- Purpose: pass the clamping force of an M8 lifting eye to a bearing's inner ring, and give a shaft seal something to run on.
- Measured from the bearing's face toward the eye: a fixed lip with a 22 mm bore fills 0 to 2.5 mm, the seal (for a 20 mm shaft) 2.5 to 6.5 mm, and an open recess follows.
- Bearing inner ring: 15.1 mm across; the part may touch nothing else of the bearing.
- Spindle: 9.99 mm for the first 5 mm, then a relief; its M8 thread starts at 8 mm.
- Eye collar: 20 mm across. It must not touch the seal.
- The eye may be pulled sideways with 354 N, 28 mm from its collar's clamped face.
- Water and grit lie in the recess. One per swivel, 20 swivels a year.

One diameter won't do: the seal wants 20 mm, but 20 mm would rub on the bearing outside its 15.1 mm inner ring. So the piece has a 20 mm land, 7 mm long, and a 14 mm neck, 1.5 mm long, that meets only the inner ring. The land, tapered at that end, clears the fixed lip by at least 1.6 mm a side.

Total length is 8.5 mm. This puts the eye's collar 2 mm beyond the seal and just past the start of the thread.

The land also supports the whole collar. The neck's face is the weaker joint: a side pull gives 354 × (28 + 8.5) = 12.9 N m there. A ring 14 mm outside and 10.1 mm inside stays closed under that moment with about 4.9 kN of clamp.

A taper 2.5 mm long at the land's inner end opens the seal's lip as the spacer goes in. It starts at 18 mm, because a new lip for a 20 mm shaft can be as narrow as 19 mm. On a taper that started at 19 mm, such a lip might catch on the edge and be cut or folded; at 18 mm the edge passes 0.5 mm inside it all round. The taper ends 4 mm from the bearing's face, short of the lip, which runs at 5.3 mm. The spacer is turned from stainless 303, since a wet running face must not rust.

CAD program (build123d, mm):

```python
"""Swivel spacer. The eye's whole collar bears on it, and the shaft seal runs on it.

The collar's face is at z = 0 and the bearing's face at z = 8.5, so z runs against the brief's measure.
"""

from build123d import *

LEAD_IN_D, LEAD_IN_L = 18, 2.5  # opens the seal's lip, which can be as narrow as 19 when new
SHOULDER_D = 14
SEAL_BORE = 20
SPACER_L = 8.5
SPACER_NECK_L = 1.5
SPACER_BORE = 10.1


def half_section(points, angle=0):
    """A face through (radius, height) points, in the plane through Z at that angle."""
    with BuildSketch(Plane.XZ.rotated((0, 0, angle))) as section:
        Polygon(*points, align=None)
    return section.sketch


bore, land, nose, neck, step = SPACER_BORE / 2, SEAL_BORE / 2, LEAD_IN_D / 2, SHOULDER_D / 2, SPACER_L - SPACER_NECK_L
with BuildPart() as spacer:
    revolve(half_section([(bore, 0), (land, 0), (land, step - LEAD_IN_L), (nose, step), (neck, step), (neck, SPACER_L), (bore, SPACER_L)]), Axis.Z)

result = spacer.part
```
